Dies for 13 to 22 mm holes need a holder on the lower turret of our hand-operated punch press. Its twelve stations lie 30° apart, 133 mm from the turret's axis, and all are occupied.

Take the turret's flat top as the datum for heights. The die is 36 mm across and 15 mm high, with 0.5 mm chamfers, and its cutting face must lie at 37 mm. A stripper ring hangs at 48 mm; users must be able to lift the die out beneath it with the holder in place. Slugs fall on through a 26 mm hole in the turret.

From the station's centre, with x pointing outward, the turret has M8 threads at (16, 28) and (-16, -28) mm. Stations are not bored exactly in line with their punches, so each die needs 0.5 mm of adjustment in every direction.

The ram is rated at 59 kN, straight down. At five per press, that is 1,000 holders a year.

A solid block carries the ram's force straight into the turret. I mill it from C45 and grind it.

The seat is 36 mm across and 10 mm deep, so the die stands 5 mm proud and needs a 10 mm lift, within the 11 mm opening. That makes the block 37 - 5 = 32 mm high. A 26 mm slug hole leaves a ledge under the die: 59,000 / (π × (17.5² - 13²)) = 137 MPa, which C45 bears.

Two ears, 10 mm high, sit diagonally over the turret's threads. Their 9 mm holes let the holder shift 0.5 mm each way on M8 screws before these are tightened. The inner ear clears the next holder of this outline by 0.75 mm when both are centred, so two neighbours can't both shift fully toward each other. Above the ears the block is cut back for the screw heads, which still leaves 6.2 mm of wall beside the seat.

An M6 thread for a set screw enters through a bevelled outer corner, square to the bevel. It meets the die 4.5 mm above the seat's floor and keeps it from lifting with the punch.

CAD program (CadQuery, mm):

```python
"""Die holder medium."""

import math
import cadquery as cq

CLEAR = {6: 6.6, 8: 9, 10: 11, 12: 13.5, 16: 17.5}  # ISO 273 holes
HOLDER_SCREW = (8, 18)
HOLDERS = {"small": (10, 25, 13), "medium": (22, 36, 26), "large": (32, 45, 35)}  # largest punch, die seat, slug hole
HOLDER_W, HOLDER_H, HOLDER_CHAMFER, EAR, EAR_R, EAR_H, EAR_BLEND = 52, 32, 6, (16, 28), 7.5, 10, 12
HOLDER_FLOAT = (CLEAR[HOLDER_SCREW[0]] - HOLDER_SCREW[0]) / 2  # each way: a die is centred on its lowered punch, and then the screws are tightened
DIE_H, DIE_PROUD = 15, 5  # a die lifts out of its seat within the sheet gap
DIE_SCREW = 6
DIE_SCREW_Z = 26.5
SIDES = (-1, 1)


def tangent_point(x, y, side):
    """Where the line from (x, y) touches the ear's circle."""
    dx, dy = x - EAR[0], y - EAR[1]
    angle = math.atan2(dy, dx) + side * math.acos(EAR_R / math.hypot(dx, dy))
    return EAR[0] + EAR_R * math.cos(angle), EAR[1] + EAR_R * math.sin(angle)


def holder_block(height):
    return (
        cq.Workplane("XY")
        .rect(HOLDER_W, HOLDER_W)
        .extrude(height)
        .edges("|Z")
        .edges(">(1,-1,0) or <(1,-1,0)")
        .chamfer(HOLDER_CHAMFER)
    )


def holder_base():
    """The block with an ear for each screw."""
    half = HOLDER_W / 2
    ear = (
        cq.Workplane("XY")
        .lineTo(half, half)
        .lineTo(*tangent_point(half, half, 1))
        .threePointArc((EAR[0], EAR[1] + EAR_R), tangent_point(0, half, -1))
        .lineTo(0, half)
        .close()
        .extrude(EAR_H)
    )
    return (
        holder_block(EAR_H)
        .union(ear)
        .union(ear.rotate((0, 0, 0), (0, 0, 1), 180))
        .edges("|Z")
        .filter(lambda e: abs(e.Center().x) < 0.01)
        .fillet(EAR_BLEND)
    )


size = "medium"

(_, seat, slug), room = HOLDERS[size], EAR_R + HOLDER_FLOAT
holder = holder_block(HOLDER_H).union(holder_base())

# room for the screw heads
head_room = (
    cq.Workplane("XY")
    .rect(HOLDER_W, HOLDER_W)
    .extrude(HOLDER_H)
    .edges("|Z")
    .fillet(room)
    .translate((EAR[0] - room + HOLDER_W / 2, EAR[1] - room + HOLDER_W / 2, EAR_H))
)
holder = holder.cut(head_room).cut(head_room.rotate((0, 0, 0), (0, 0, 1), 180))

screw_holes = (
    cq.Workplane("XY")
    .pushPoints([(EAR[0] * side, EAR[1] * side) for side in SIDES])
    .circle(CLEAR[HOLDER_SCREW[0]] / 2)
    .extrude(EAR_H)
)
die_screw_hole = (
    cq.Workplane(cq.Plane(origin=(0, 0, DIE_SCREW_Z), xDir=(0, 0, 1), normal=(1, -1, 0)))
    .circle(DIE_SCREW / 2)
    .extrude(HOLDER_W)
)
holder = (
    holder.cut(screw_holes)
    .faces(">Z")
    .workplane(origin=(0, 0, HOLDER_H))
    .cboreHole(slug, seat, DIE_H - DIE_PROUD)
    .cut(die_screw_hole)
)

result = holder
```
